Job: at the rear of each stator tooth, turn the winding round the steel, anchor both wire ends and carry a circuit board. Heights are from the stack's end, y and radii from the shaft's axis.

- Tooth: 10 mm wide from 42.5 to 54.5; slot 4 × 2 mm at 56.4 for locating. Its tip, 19 mm wide with a back sloped at 24°, reaches in to the bore at radius 40, where the rotor turns.
- Coil: 0.85 mm wire, 5.2 mm thick. The start leaves under the first layer, the finish from the last.
- Two terminal pins, 1.2 × 11 mm, at x = ±5, y = 55.9. Their feet are knurled and cut their own seat. Each takes two turns of wire and is then soldered.
- Board: underside at 13.5, 1.6 mm thick, inner radius 41, with 1.6 mm holes for the pins and a 1.8 mm hole on the centreline at 55.7.

The board must rest without touching the wrapped wire. Soldering heat passes down the pins. Resin covers everything later. Yearly need: 360,000.

Solder heat and wire tension meet in this piece, which settles PPS-GF40, injection moulded.

A drum 4.5 mm high with 2 mm edges turns the wire, between an inner and an outer cheek. The inner cheek rises to 13.5 mm, and so does a post at the outside; the board rests on both and can't tip. A 1.6 mm peg on the post enters the board's centreline hole.

The outer cheek is thickened into a block, 10.5 mm high, that holds the pins 5 mm deep. They end at 16.5 mm, 1.4 mm above the board, enough to solder. The wrapped wire lies between block and board, in a space of 3 mm.

Two slots, 1.2 mm wide, let the wire out. The one for the start reaches down to 4.55 mm, just above the drum; the one for the finish stops at 8.65 mm. Each end thus leaves at its own layer and never crosses the coil.

The part in CadQuery (millimetres):

```python
"""Terminal cap."""

from math import radians, sqrt, tan
import cadquery as cq

STATOR_BORE = 80
TOOTH_W = 10
YOKE_Y = 54.5
NECK_Y = 42.5
TIP_W = 19
TIP_SLOPE = 24
PEG_Y, PEG_L, PEG_W, PEG_H, PEG_PLAY = 56.4, 4, 2, 2.5, 0.15
CAP_H, CAP_WALL, CAP_W, CAP_R, CHEEK_R, DRUM_H, DRUM_R = 10.5, 1.5, 23, 58.2, 56.8, 4.5, 2
COIL_BUILD = 5.2
PIN_X = 5
PIN_Y = 55.9
PIN_D = 1.2
PIN_SEAT = 5
PIN_GRIP = 0.01
WIRE_SLOT_X, WIRE_SLOT_W, PIN_BLOCK_W, PIN_BLOCK_Y, POST_H = 2.5, 1.2, 13.6, 57.3, 13.5
BOARD_PEG_Y, BOARD_PEG_D, BOARD_PEG_H = 55.7, 1.6, 3.5


def slope(height, angle):
    return height * tan(radians(angle))


COIL_PINS = [(PIN_X, PIN_Y), (-PIN_X, PIN_Y)]

TIP_Y = NECK_Y - slope((TIP_W - TOOTH_W) / 2, TIP_SLOPE)


def inner_cheek(height):
    x = TIP_W / 2 - 0.4
    radius = STATOR_BORE / 2 + 0.4
    bore_y = sqrt(radius**2 - x**2)
    side_y = TIP_Y + slope(0.4, TIP_SLOPE)
    return (
        cq.Workplane("XY")
        .moveTo(x, bore_y)
        .lineTo(x, side_y)
        .lineTo(TOOTH_W / 2, NECK_Y)
        .lineTo(-TOOTH_W / 2, NECK_Y)
        .lineTo(-x, side_y)
        .lineTo(-x, bore_y)
        .threePointArc((0, radius), (x, bore_y))
        .close()
        .extrude(height, taper=0.6)
    )


def outer_cheek():
    x = CAP_W / 2
    side_y = sqrt(CHEEK_R**2 - x**2)
    return (
        cq.Workplane("XY")
        .moveTo(-x, YOKE_Y)
        .lineTo(x, YOKE_Y)
        .lineTo(x, side_y)
        .threePointArc((0, CHEEK_R), (-x, side_y))
        .close()
        .extrude(CAP_H, taper=0.6)
    )


def pin_block(width, height):
    y0 = YOKE_Y + 0.1
    return (
        cq.Workplane("XY")
        .center(0, (y0 + PIN_BLOCK_Y) / 2)
        .rect(width, PIN_BLOCK_Y - y0)
        .extrude(height, taper=0.6)
    )


def bobbin_end(inner_height):
    # The drum that the wire runs over, between two cheeks
    drum = (
        cq.Workplane("XY", origin=(0, NECK_Y - 0.5, 0))
        .box(TOOTH_W, YOKE_Y - NECK_Y + 1, DRUM_H, centered=(True, False, False))
        .edges("|Y and >Z")
        .fillet(DRUM_R)
    )
    # A foot over the yoke, with the peg that enters the stack
    foot_l = CAP_R - YOKE_Y - 1
    foot = (
        cq.Workplane("XY")
        .center(0, YOKE_Y + 0.5 + foot_l / 2)
        .rect(TOOTH_W, foot_l)
        .extrude(CAP_WALL, taper=2)
    )
    peg = (
        cq.Workplane("XY")
        .center(0, PEG_Y)
        .slot2D(PEG_L - PEG_PLAY, PEG_W - PEG_PLAY)
        .extrude(-PEG_H)
        .faces("<Z")
        .chamfer(0.3)
    )
    pocket = (
        cq.Workplane("XY", origin=(0, (NECK_Y + YOKE_Y) / 2, 0))
        .placeSketch(
            cq.Sketch()
            .rect(TOOTH_W - 2 * CAP_WALL - 0.6, YOKE_Y - NECK_Y - 1)
            .vertices()
            .fillet(1)
        )
        .extrude(DRUM_H - CAP_WALL, taper=8)
    )
    return (
        drum.union(inner_cheek(inner_height))
        .union(outer_cheek())
        .union(foot)
        .union(peg)
        .cut(pocket)
    )


WIRE_EXITS = [(WIRE_SLOT_X, DRUM_H + 0.55), (-WIRE_SLOT_X, DRUM_H + COIL_BUILD - 0.55)]

board_peg = (
    cq.Workplane(
        obj=cq.Solid.makeCone(
            BOARD_PEG_D / 2, BOARD_PEG_D / 2 - 0.05, BOARD_PEG_H, pnt=cq.Vector(0, BOARD_PEG_Y, POST_H)
        )
    )
    .faces(">Z")
    .chamfer(0.35)
)

cap = (
    bobbin_end(POST_H)
    .union(pin_block(PIN_BLOCK_W, CAP_H))
    .union(pin_block(2 * WIRE_SLOT_X, POST_H))
    .union(board_peg)
)

for x, z in WIRE_EXITS:
    cap = cap.cut(
        cq.Workplane("XY", origin=(x, PIN_Y, z - 0.5))
        .rect(WIRE_SLOT_W, 4 * CAP_WALL)
        .extrude(POST_H, taper=-0.6)
    )

cap = cap.cut(
    cq.Workplane("XY", origin=(0, 0, CAP_H))
    .pushPoints(COIL_PINS)
    .circle((PIN_D - PIN_GRIP) / 2)
    .extrude(-PIN_SEAT)
)

result = cap
```
